- Sprung platform that carries a cinema camera's tilt mount on top of a quadcopter, and keeps motor shake away from it.
- Datum: rotor centre, X forward, Y left. Its underside floats 6 mm above the body's top plate.
- On that plate, under the pivot brackets, stand press nuts 1.5 mm high at (-25.8, ±39.7) and (-34.3, ±32.6); the screw ends in them reach 2.9 mm above the plate.
- Four silicone dampers at (35, ±22) and (-60, ±14), 10 mm across with a 7 mm neck that is 2 mm long.
- On top, with M3 threads that open downward: link feet at (15.5, ±29) and (9, ±29); pivot brackets, 6 mm wide, at (-27, ±35.05) and (-40, ±35.05).
- Aerials stand at (0, ±41.5), on 8 mm hexagons, and must not touch it.
- Load: 25 N down from the camera at full thrust.
- 100 a year, used outdoors in dry weather.

The damper's neck is 2 mm long, so the plate is 2 mm thick, and the four 7 mm holes sit directly on the necks. I rout it from 7075-T6 sheet; it is flat and needs no other machining. Then it is deburred and anodised black.

The outline follows the loads. It is 79 mm wide under the pivot brackets, where it leaves 4.5 mm outside the screw line. It narrows to 67 mm beside the aerials, 8 mm short of their axes, and tapers to the dampers at both ends.

Two windows, 26 x 38 mm, take out the middle, which carries little. Side strips of 14.5 mm or more stay under the link feet and brackets, with a 9 mm bridge between the windows.

The eight M3 screws go in from below. Their heads are 1.65 mm high, which leaves over 4 mm to the top plate, but only 2.85 mm where the heads at (-27, ±35.05) overlap the press nuts. That is the least room the deck has to sink on its dampers; over the screw ends it has 3.1 mm.

The model, in OpenSCAD:

```openscad
// Deck.

$fn = 96;

THIN_T = 2;
M3_CLEAR = 3.2;
MID_POST = [35, 22];
REAR_DAMPER = [-60, 14];
BUSH_NECK = 7;
PIVOT_X = -19;
LUG_Y = 29;
LUG_W = 6;
LUG_SCREWS = [6, 12.5];
LINK_X = 21.5;
LINK_Y = LUG_Y + LUG_W / 2;
SIDE_PLAY = 0.05;  // lets the tray in between its brackets; the pivot screws take it up
BRACKET_SCREWS = [-8, -21];
BRACKET_Y = LINK_Y + SIDE_PLAY + LUG_W / 2;
eps = 0.01;

function pair(x, y) = [[x, y], [x, -y]];

DAMPERS = concat(pair(MID_POST[0], MID_POST[1]), pair(REAR_DAMPER[0], REAR_DAMPER[1]));
DECK_SCREWS = concat(
    [for (s = LUG_SCREWS) each pair(LINK_X - s, LUG_Y)],
    [for (s = BRACKET_SCREWS) each pair(PIVOT_X + s, BRACKET_Y)]
);

function xy(c) = [c[0], c[1]];
function unit(v) = v / norm(v);

// The arc that rounds one corner, from the side of before to the side of after.
function corner_arc(before, corner, after, radius) =
    let (
        back = unit(before - corner),
        ahead = unit(after - corner),
        angle = acos(back * ahead),
        side = sign(cross(-back, ahead)),
        start = corner + back * radius / tan(angle / 2),
        centre = start + side * radius * [back[1], -back[0]],
        from = atan2(start[1] - centre[1], start[0] - centre[0]),
        turn = side * (180 - angle),
        steps = ceil(abs(turn) / 360 * $fn)
    )
    [for (i = [0:steps]) centre + radius * [cos(from + turn * i / steps), sin(from + turn * i / steps)]];

// A face through corners [x, y, radius].
module outline(corners) {
    n = len(corners);
    polygon([
        for (i = [0:n - 1])
            each corner_arc(
                xy(corners[(i + n - 1) % n]),
                xy(corners[i]),
                xy(corners[(i + 1) % n]),
                corners[i][2]
            )
    ]);
}

// The corners of the left half, nose to tail, and their mirror images.
function both_sides(corners) = concat(
    corners,
    [for (i = [len(corners) - 1:-1:0]) [corners[i][0], -corners[i][1], corners[i][2]]]
);

module rounded_rectangle(width, height, radius) {
    offset(r = radius)
        square([width - 2 * radius, height - 2 * radius], center = true);
}

module holes(places, diameter) {
    for (p = places)
        translate([p[0], p[1], -eps])
            cylinder(d = diameter, h = THIN_T + 2 * eps);
}

edge = BRACKET_Y + 4.5;

module deck() {
    difference() {
        linear_extrude(THIN_T)
            difference() {
                outline(both_sides([
                    [35, 8, 8], [43, 16, 5], [43, 28, 6], [24, 33.5, 8], [-8, 33.5, 4],
                    [-12, edge, 3], [-47, edge, 4], [-53, 22, 6], [-68, 21, 6]
                ]));
                for (x = [2, -33])
                    translate([x, 0])
                        rounded_rectangle(26, 38, 7);
            }
        holes(DAMPERS, BUSH_NECK);
        holes(DECK_SCREWS, M3_CLEAR);
    }
}

deck();
```
